Between a servo motor's flat housing top and the plastic cap over its power connection, a seal must keep out splash water at a gap of 0.8 mm. Positions are from the cap's middle, forward and sideways: the cap is 24.5 mm long and 36.6 mm wide with 2 mm walls, and its two screws stand at (0, ±14) in 4.8 mm feet that set the gap. Inside, the seal must leave room for a plug 3.8 mm long and 21.6 mm wide centred at (-7.75, 0) and for an earth terminal that needs bare metal: a 5.8 mm ring at (6.4, 9.5) with a flat tongue 2.4 mm wide, which reaches 5.15 mm from the ring's centre, rearward and 25 degrees toward the middle, and there bends up. Meanwhile a rubber seal round the lead, 9.7 mm wide, stands on it from 7.75 to 10.25 mm forward. Annual need: 20,000.

Feet fix the gap, so a flat sheet of 1 mm NBR is squeezed by a fifth. A steel-rule die cuts outline and opening together.

- The outline is 25.7 x 37.8 mm and stands 0.6 mm proud of the cap all round.
- At each screw a 5 mm slot runs in from the side, clear of the foot by 0.1 mm. Both screws are then outside the seal.
- One opening serves plug and earth terminal. It is wide at the rear for the plug, narrows between the screws and has a round lobe for the terminal's ring, with 0.2 mm of play. The slanting edge beside the terminal's tongue runs parallel to it, with the same play. If it met the narrow part 0.7 mm further forward, the tongue would overlap the rubber near the bend by about 0.06 mm. Between this edge and the slot 2.9 mm of web is left.
- The web is 3.1 mm behind the plug and at the inner ends of the slots. It falls to about 2.1 mm between the lobe and the nearer slot, the place to watch in the water test.
- Under the lead the opening ends 6.55 mm forward, so the lead's seal stands wholly on rubber.

The part in CadQuery (millimetres):

```python
"""Power cap gasket."""

import math
import cadquery as cq

PHASE_EAR = (21.6, 1)
GASKET_T = 1
GASKET_WEB, GASKET_CORNER = 3.1, 1
GASKET_PROUD = 0.6
GROMMET_SLOT = 2.5
RIB_T = 1.2
CAP_L = 24.5
CAP_W = 36.6
CAP_WALL = 2
CAP_FRONT = CAP_L / 2 - CAP_WALL
CAP_SCREW_Y = 14
CAP_FOOT_D = 4.8
EARTH_XY = (6.4, 9.5)
TAG_D = 5.8


def outline(corners):
    """A closed wire from corners (x, y, radius), in order."""
    points = [cq.Vector(x, y) for x, y, _ in corners]
    ends = []
    for k, (_, _, radius) in enumerate(corners):
        p = points[k]
        a, b = (points[k - 1] - p).normalized(), (points[(k + 1) % len(points)] - p).normalized()
        half = math.acos(a.dot(b)) / 2
        run = radius / math.tan(half)
        ends.append((p + a * run, p + (a + b).normalized() * (radius / math.sin(half) - radius), p + b * run))
    wire = cq.Workplane("XY").moveTo(ends[-1][-1].x, ends[-1][-1].y)
    for start, middle, end in ends:
        wire = wire.lineTo(start.x, start.y).threePointArc((middle.x, middle.y), (end.x, end.y))
    return wire.close()


def cap_gasket_corners():
    """The outline, and the opening for the phase plug and the earth tag."""
    x, y, slot = CAP_L / 2 + GASKET_PROUD, CAP_W / 2 + GASKET_PROUD, CAP_FOOT_D / 2 + 0.1
    side = [(x, y, GASKET_CORNER), (slot, y, GASKET_CORNER), (slot, CAP_SCREW_Y - slot, slot - 0.05), (-slot, CAP_SCREW_Y - slot, slot - 0.05), (-slot, y, GASKET_CORNER), (-x, y, GASKET_CORNER)]
    front, waist, back, ear = CAP_FRONT - GROMMET_SLOT - RIB_T, CAP_SCREW_Y - slot - GASKET_WEB, -slot - GASKET_WEB, PHASE_EAR[0] / 2 + 0.5
    (u, v), r = EARTH_XY, TAG_D / 2 + 0.2
    lobe = [(front, -waist, 2), (front, v - r, 0.5), (u + r, v - r, r - 0.7), (u + r, v + r, r - 0.1), (u - r, v + r, r - 0.3), (u - r, v + 0.1, 0.2), (u - r - 2.6, waist, 1)]  # the last two corners keep the edge 0.2 clear of the tag's tongue
    rear = [(back, waist, 1.5), (back, ear, 0.5), (GASKET_WEB - x, ear, 0.5)]
    edge, opening = [half + [(a, -b, c) for a, b, c in half[::-1]] for half in (side, rear)]
    return edge, lobe + opening


edge, opening = cap_gasket_corners()
result = outline(edge).extrude(GASKET_T).cut(outline(opening).extrude(GASKET_T))
```
